- Covers a mower's spinning blades from above and keeps grass from the motor's shaft.
- Datum: disc axis and the flat underside of the motor cup; sizes in mm, down is negative.
- Cup: six screw holes on radius 28.5. A 1.3 thick rubber flange with 6.2 holes lies between cup and guard; a bead on its upper face, 0.45 high at radius 33, seals against the cup. The motor's three screws and washers under the cup reach out to radius 21.5 and down to -3.
- Disc: radius 76, top of its rim at -20, of its blade bosses at -16; an upright ring on it, radius 42.1 to 44.1, reaches up to -12.2.
- Blade tips sweep radius 90, between -28 and -26.
- It moves with the cup, ±20. The battery housing's wall is 111 behind the axis; a clamp ring ends 17 above the cup's underside at the top of travel.
- Stones, wet clippings, hose water.
- One per mower, 15,000 a year.

The blades sweep 90 mm and the battery housing stands at 111 mm. A dish of 100 mm radius leaves 7.6 mm inside its skirt and 11 mm behind it.

The skirt ends at -24, so the blades run just below its edge and can reach the grass. The price is that the guard does not screen them from the side.

A ring under the dish, radius 38 to 40, reaches down to -16.3. It overlaps the disc's ring by 4 mm with a gap of a little over 2 mm, so clippings must turn twice before they reach the shaft, and nothing rubs.

Six lands, 1.3 mm high, pass through the rubber flange and stop on the cup, which fixes the rubber's squeeze: the flange keeps its 1.3 mm, and its bead is pressed flat by 0.45 mm. PP is tough under flying stones. The top is 3 mm thick, the skirt 2.4 mm at its edge, and all of it draws along the axis.

The part in CadQuery (millimetres):

```python
"""Guard. Dish over the blades; its ring and the disc's make a labyrinth.
The disc's axis is z, up is positive, and z = 0 lies 68 below the cup's underside."""

import cadquery as cq

DRAFT = 1.0
WALL = 3.0  # thickness of the dish's top
SMALL = (2.3, 3.2, 6.2)
CUP_Z = 68
GUARD_SCREW_R = 28.5
GUARD_R, GUARD_HOLE_R, GUARD_FOOT = 100, 23, 44
BELLOWS_FLANGE = 1.3
BELLOWS_LAND = 6


def outline(corners):
    """A flat face through corners, each rounded to its own third number, if it has one."""
    points = [corner[:2] for corner in corners]
    sketch = cq.Sketch().polygon(points + points[:1])
    for x, y, r in [corner for corner in corners if len(corner) == 3]:
        sketch = sketch.reset().vertices(cq.selectors.NearestToPointSelector((x, y, 0))).fillet(r)
    return sketch.reset()


def turned(profile):
    """A solid of revolution about z from (radius, z) corners."""
    return cq.Workplane("XZ").placeSketch(outline(profile)).revolve(360, (0, 0, 0), (0, 1, 0))


GUARD_Z = CUP_Z - BELLOWS_FLANGE

under = GUARD_Z - WALL
guard = turned([(GUARD_HOLE_R + 0.1, GUARD_Z), (52, GUARD_Z, 20), (GUARD_R - 0.5, GUARD_Z - 8, 6), (GUARD_R, GUARD_FOOT), (GUARD_R - 2.4, GUARD_FOOT), (GUARD_R - 3.1, GUARD_Z - 10.4, 3.4),
                (51.8, under, 17), (40.1, under), (39.9, under - 12), (38.3, under - 12), (38.1, under), (GUARD_HOLE_R, under)])
lands = (
    cq.Workplane("XY", origin=(0, 0, GUARD_Z))
    .polarArray(GUARD_SCREW_R, 0, 360, 6)
    .circle(BELLOWS_LAND / 2)
    .extrude(CUP_Z - GUARD_Z, taper=DRAFT)
)
screw_holes = (
    cq.Workplane("XY", origin=(0, 0, under))
    .polarArray(GUARD_SCREW_R, 0, 360, 6)
    .circle(SMALL[1] / 2)
    .extrude(CUP_Z + 1 - under, taper=-DRAFT)
)

result = guard.union(lands).cut(screw_holes)
```
